Please shield the coils of a spring on a press tool, so that a setter's fingers stay off them. The cover travels with the tool's head.

Depths start at the head's shoulder, which is 59 mm across. Under it is a round register, 53.1 mm across and 5 mm long, to hang from. The spring is 48 mm outside and ends at 72.5 on a support 51 mm across. The tool body's top face is at 76.5. In an overload at the shortest setting the head comes 5.75 mm closer to that face, and the cover must not touch it. At the longest setting the head stands 2.45 mm higher.

Nothing may be wider than 66 mm. The cover carries no load. It sees oil and knocks, and low mass is welcome. 300 a year.

A plain tube does this job. I turn it from 6061-T6 tube, which weighs about a third of steel, and powder-coat it red with the bore masked, so the coating doesn't spoil the fit.

The bore is 53 mm, 0.1 mm under the register. It holds by that grip alone: 0.1 / 53 × 69,000 gives 130 MPa at most, well under the alloy's yield. The same bore clears the spring by 2.5 mm and the support by 1 mm a side.

At 60 mm outside, the wall is 3.5 mm, enough for chucking in soft jaws and for knocks.

Length is a compromise. The closest approach leaves 76.5 − 5.75 = 70.75 mm, so I take 70 mm. The price is a strip of bare spring above the support, 2.5 mm normally and 4.9 mm at the longest setting. All edges are chamfered by 0.5 mm.

The model, in FreeCAD:

```python
"""Spring cover."""

import FreeCAD as App
import Part
from FreeCAD import Vector

CHAMFER = 0.5
COVER_D, COVER_L = 60, 70
COVER_BORE = 53

cover = Part.makeCylinder(COVER_D / 2, COVER_L)
cover = cover.cut(Part.makeCylinder(COVER_BORE / 2, COVER_L + 2, Vector(0, 0, -1)))
cover = cover.makeChamfer(CHAMFER, [e for e in cover.Edges if isinstance(e.Curve, Part.Circle)])

result = cover
Part.show(result)
```
